Two joint drives of a humanoid's shoulder stand at a right angle. One link must join their output flanges, and let a 4 mm cable pass from one hollow axis to the other.

Datum: centre of the first flange's face, y to the rear (away from its drive), z up.
- First flange: axis along y.
- Second flange: axis vertical at y = −43, face at z = −56, looking up. Its drive hangs below.
- Both flanges: 38 mm across, 13.9 mm pilot 2 mm high, six M4 threads on a 23 mm circle, two 4 mm pins 29 mm apart that stand 4 mm proud. The pins lie in the plane of both axes; the threads start 30° from them.
- A ring of 36 mm radius surrounds each drive, from 1 mm behind its flange's face.
- Load: up to 54 N m about any axis, reversing.
- The link moves under a loose sleeve, which snags on screw heads.
- 100 a year.

The two faces fix an L. At 100 a year I mill it from solid 7075, since a casting would need a pattern and still need both faces machined.

Both plates are 10 mm thick and 40 mm wide at the corner, and narrow to a 38 mm round end on each flange. The weakest free section is in the first plate beside the corner, where the cable's hole takes 10 of the 40 mm. With 54 N m across the plate, the stress is 54,000 / (30 × 10² / 6) = 108 MPa, which suits a reversing load in this alloy.

A 6 mm radius fills the inner corner. It comes no nearer to the first axis than 40 mm, so it clears the 36 mm ring by 4 mm.

The screw heads are sunk 4 mm, which leaves 6 mm under them and keeps the sleeve free. The 14 mm pilot bores let the cable out of each axis. It runs down behind the first plate and comes back through the 10 mm hole. The pins have 0.02 mm of play in the link.

The model, in CadQuery:

```python
"""Arm link."""

"""Two plates at a right angle, one on each output flange. The origin is the centre of the first flange's face; x points down, and z forward into the first drive."""

import math
import cadquery as cq

SHOULDER_Z = 1368
ARM_TWIST_Z = 1312
SHOULDER_OUT = 43
clear, sink = 4.5, 7.6  # M4: ISO 273 medium, ISO 4762 head
DOWEL_PLAY = 0.02
count, pcd = 6, 23
dowel_d, dowel_at = 4, 14.5  # two, opposite each other
pilot_d = 14
pad = (19, 6)
thick, cove, hole = 10, 6, 10
half = 20


def pad_face(body, plane):
    """The pilot bore, which the cable passes, the two dowels, and the screws into the output flange; their heads are sunk to the grip."""
    grip = pad[1]
    heads = (
        cq.Workplane(plane)
        .workplane(offset=-thick)
        .polarArray(pcd / 2, 180 / count, 360, count)
        .circle(sink / 2)
        .extrude(thick - grip)
    )
    return (
        body
        .pushPoints([(0, 0)]).circle(pilot_d / 2).cutBlind(-thick)
        .pushPoints([(dowel_at, 0), (-dowel_at, 0)]).circle((dowel_d + DOWEL_PLAY) / 2).cutBlind(-thick)
        .polarArray(pcd / 2, 180 / count, 360, count).circle(clear / 2).cutBlind(-thick)
        .cut(heads)
    )


def angle_plate(plane, reach, far):
    """The round end, and its tangents to the straight part along the corner."""
    radius = pad[0]
    a = math.atan2(half, reach) + math.acos(radius / math.hypot(reach, half))
    x, y = radius * math.cos(a), radius * math.sin(a)
    return (
        cq.Workplane(plane)
        .moveTo(x, -y)
        .lineTo(reach, -half)
        .lineTo(far, -half)
        .lineTo(far, half)
        .lineTo(reach, half)
        .lineTo(x, y)
        .threePointArc((-radius, 0), (x, -y))
        .close()
        .extrude(-thick)
    )


drop = SHOULDER_Z - ARM_TWIST_Z
near = drop - thick
first = cq.Plane(origin=(0, 0, 0), xDir=(1, 0, 0), normal=(0, 0, 1))
second = cq.Plane(origin=(drop, 0, SHOULDER_OUT), xDir=(0, 0, -1), normal=(1, 0, 0))

corner = (
    cq.Workplane("XZ", origin=(0, half, 0))
    .moveTo(near - cove, 0)
    .lineTo(near, 0)
    .lineTo(near, cove)
    .threePointArc(
        (near - cove + cove * math.sqrt(0.5), cove - cove * math.sqrt(0.5)),
        (near - cove, 0),
    )
    .close()
    .extrude(2 * half)
)

cable_hole = (
    cq.Workplane("XY", origin=(near - 0.5 - hole / 2, 0, -thick))
    .circle(hole / 2)
    .extrude(thick + cove)
)

link = (
    pad_face(angle_plate(first, near - cove, drop), first)
    .union(pad_face(angle_plate(second, SHOULDER_OUT - cove, SHOULDER_OUT + thick), second))
    .union(corner)
    .cut(cable_hole)
)

result = link
```
